In a hinge jaw that clamps a glass door, two M6 set screws 40 mm apart press towards the glass with 1,250 N each. Their force has to be spread over a 1 mm silicone gasket; a second one lies on the glass's other face, and clamping squeezes each to 0.8 mm. The jaw's slot is 80 mm long, its threaded cheek rises 30.5 mm above the slot's floor, and 4.2 mm remain between squeezed gasket and cheek. The screws sit 15 mm above the slot's floor, centred as a pair on its length, and end in dog points 4 mm in diameter and 1.5 mm long. While the door's width is being set they are backed off by a turn, 1 mm, and the piece must not drop or shift. Soapy water gets in. Each set has two, so 40,000 a year.

The plate fills the slot's length with 1 mm to spare at each end: 78 × 28 mm, and 3 mm thick. That leaves 1.2 mm behind it once clamped, and 0.8 mm for sliding it in, while both gaskets are still 1 mm thick.

The thickness comes from bending. The ends overhang the screws by 19 mm, and an even pressure of 32 N per mm of length bends the plate there with 5.8 N m. Across the hole, where 23.7 mm of width remains, that is about 163 MPa, below the yield of stainless steel 304.

Two 4.3 mm holes take the dog points. These reach halfway through, so they never touch the gasket, and after one turn back 0.5 mm still sits in the hole and carries the plate.

It is pierced and blanked from strip, with 1.5 mm corners, and tumbled so that no burr cuts the silicone.

CAD program (CadQuery, mm):

```python
"""Pressure plate."""

import cadquery as cq

PAD_L = 78
BARREL_R = 10
JAW_L = 80
PLATE_H = 28
PLATE_T = 3
JAW_SCREW_PITCH = 40
M4 = 4
M6 = 6
DOG_D = {M4: 2.5, M6: 4}
DOG_PLAY = 0.3
JAW_X = BARREL_R - JAW_L / 2
JAW_SCREW_XS = (JAW_X - JAW_SCREW_PITCH / 2, JAW_X + JAW_SCREW_PITCH / 2)
length = PAD_L
width = PLATE_H
thickness = PLATE_T
holes = [x - JAW_X for x in JAW_SCREW_XS]
hole_d = DOG_D[M6] + DOG_PLAY

result = (
    cq.Workplane("XY")
    .box(length, width, thickness, centered=(True, True, False))
    .edges("|Z")
    .fillet(max(1, thickness / 2))
    .faces(">Z")
    .workplane(origin=(0, 0, thickness))
    .pushPoints([(x, 0) for x in holes])
    .hole(hole_d)
)
```
